Two of these levers, 60,000 a year, latch the debris tray of a pool skimmer, and each is freed by a thumb pressing down outside the hull with no more than 8 N. Measured from the pivot, a 4 mm pin between supports 29.7 mm apart, with z up: the tray's floor lies at z 6 to 8 and has an opening 15 wide from 38 to 47.8 ahead, whose rear edge pushes forward with 6 N; an 8 mm coil spring, 6.4 inside, pushes up with 11 N at 22 ahead and z −2.5; and the hull's skin, 55 ahead, has a notch 44.8 wide with its top at z −2. The hull lets the lever swing 7.8° down, a ramp under the tray presses it down as the tray slides home, and everything is wet with chlorinated or salt water.

The lever needs a long thumb arm, a stiff hook and no corrosion. Glass-filled polypropylene stands pool water and is stiffer than plain PP. It is injection moulded.

- **Effort:** the tip is 72 mm from the pivot, so the spring asks 11 × 22 / 72 = 3.4 N at the start.
- **Hook:** two teeth rise to z 9.2, through the full thickness of the tray's floor. A 7.8° press lowers them by 38 × sin 7.8° = 5.2 mm, about 2 mm below the tray. Their sloped fronts let the tray's ramp push them down.
- **Paddle:** 43 × 26 mm, 12.5 mm deep, hollow underneath with walls of about 2.4 mm, so that it doesn't sink in the mould.
- **Stem:** 3.5 mm thick and 28.6 mm wide, with four ribs on top that stay 1 mm under the tray.
- **Pivot and spring:** a 4.3 mm bore turns freely on the pin, and a short spigot keeps the spring in place.

The model, in build123d:

```python
"""Release tab."""

import functools
import math
from build123d import *

SIDES = (1, -1)
DRAFT = 0.6
TAB_WIDTH = 43
TAB_Z = (21.5, 34)
TAB_TIP = -230
TAB_HEEL = -204
TAB_PIVOT = (-158, 36)
TAB_BORE = 4.3
STEM_WIDTH = 28.6
STEM_Z = (33.5, 37)
HOOK_Y = -196
STEM_RIBS, STEM_RIB_TOP, HOOK_X, HOOK_TOP, HOOK_LENGTH = 11.5, 41, 5, 45.2, 8.2
SPRING_Y = -180


def tan(degrees):
    return math.tan(math.radians(degrees))


def at_x(x):
    return lambda y, z: (x, y, z)


def at_z(z):
    return lambda x, y: (x, y, z)


def oblong(u0, u1, v0, v1, radius=0.0):
    return [(u0, v0, radius), (u1, v0, radius), (u1, v1, radius), (u0, v1, radius)]


def centred(u, v, width, height, radius=0.0):
    return oblong(u - width / 2, u + width / 2, v - height / 2, v + height / 2, radius)


def corners(points):
    """Each corner with its radius and the directions of the edges that leave it."""
    spots = [Vector(*p[:2]) for p in points]
    return [(p, (*points[k], 0)[2], (spots[k - 1] - p).normalized(), (spots[(k + 1) % len(spots)] - p).normalized()) for k, p in enumerate(spots)]


def inset(points, by):
    """The outline moved inward; its radii follow."""
    turn = math.copysign(1, sum(a[0] * b[1] - a[1] * b[0] for a, b in zip(points, [*points[1:], points[0]])))
    moved = []
    for p, radius, back, on in corners(points):
        sine = turn * on.cross(back).Z
        q = p + (back + on) * (by / sine)
        moved.append((q.X, q.Y, max(radius - math.copysign(1, sine) * by, 0.4) if radius else 0))
    return moved


def outline(points, on):
    """A face through corners (u, v) or (u, v, radius), laid on a plane."""
    lay, ends, edges = lambda p: Vector(on(p.X, p.Y)), [], []
    for p, radius, back, ahead in corners(points):
        half = math.radians(back.get_angle(ahead)) / 2
        reach = radius / math.tan(half)
        ends.append((lay(p + back * reach), lay(p + (back + ahead).normalized() * (radius / math.sin(half) - radius)), lay(p + ahead * reach), radius))
    for (a, mid, b, radius), following in zip(ends, [*ends[1:], ends[0]]):
        if radius:
            edges.append(Edge.make_three_point_arc(a, mid, b))
        if (following[0] - b).length > 1e-6:
            edges.append(Edge.make_line(b, following[0]))
    return Face(Wire(edges))


def stack(*faces):
    """A ruled loft."""
    return Solid.make_loft([f.outer_wire() for f in faces], ruled=True)


def prism(points, plane, start, end, narrow=0.0):
    """The outline from one plane to the next, narrowed all round at the second."""
    return stack(outline(points, plane(start)), outline(inset(points, narrow) if narrow else points, plane(end)))


def rib(points, plane, root, tip, draft=DRAFT):
    """The outline at its tip, growing by the draft toward its root."""
    return prism(points, plane, tip, root, -abs(tip - root) * tan(draft))


def rod(d, root, tip, draft=0.0):
    """A round of diameter d at its tip, growing by the draft toward its root."""
    way = Vector(tip) - Vector(root)
    plane = Plane(root, z_dir=way)
    return Solid.make_cone(d / 2 + way.length * tan(draft), d / 2, way.length, plane) if draft else Solid.make_cylinder(d / 2, way.length, plane)


@functools.cache
def make_release_tab():
    """Pressed down, it draws its hook out of the drawer's floor. The ramp under the drawer presses it down as that goes home."""  # drawn about its pivot
    y0, z0 = TAB_PIVOT
    tip, heel, hook, stem = TAB_TIP - y0, TAB_HEEL - y0, HOOK_Y - y0, STEM_WIDTH
    low, top, under, over, rib_top, hook_top = (z - z0 for z in (*TAB_Z, *STEM_Z, STEM_RIB_TOP, HOOK_TOP))
    paddle = oblong(-TAB_WIDTH / 2, TAB_WIDTH / 2, tip, heel, 4)
    with BuildPart() as tab:
        add(stack(outline(paddle, at_z(low)), outline(inset(paddle, 0.3), at_z(top - 2.5)), outline(inset(paddle, 1), at_z(top - 0.8)), outline(inset(paddle, 2.6), at_z(top))))
        add(prism(inset(paddle, 2.4), at_z, low, top - 2.6, 0.3), mode=Mode.SUBTRACT)
        arm = [(heel - 3, top - 1), (heel - 1, top - 1), (heel - 1, low), (heel, low), (heel + 0.2, under), (0, under), (0, over), (heel - 2.9, over)]
        add(prism(arm, at_x, -stem, stem) & prism(centred(0, -30, stem, 80), at_z, low, over, 0.2))
        Cylinder(4, stem, rotation=(0, 90, 0))
        xs = [s * x for s in SIDES for x in (HOOK_X, STEM_RIBS)]
        add([rib(oblong(x - 1.1, x + 1.1, heel - 2.6, -2), at_z, over - 1, rib_top) for x in xs])
        add([rib(oblong(x - 0.75, x + 0.75, tip + 2, heel - 2), at_z, top - 2, low + 2) for x in xs])
        ramp = [(hook - HOOK_LENGTH + 0.1, over - 1), (hook, over - 1), (hook - 0.1, hook_top), (hook - 1.5, hook_top), (hook - HOOK_LENGTH + 0.2, rib_top)]
        add([prism(ramp, at_x, x - 3, x + 3) & rib(centred(x, hook - 4, 2.6, 12), at_z, -1, 10) for x in (-HOOK_X, HOOK_X)])
        add(rod(4, (0, SPRING_Y - y0, under + 1), (0, SPRING_Y - y0, under - 3), 8))
        Cylinder(TAB_BORE / 2, stem, rotation=(0, 90, 0), mode=Mode.SUBTRACT)
    return tab.part


result = make_release_tab()
```
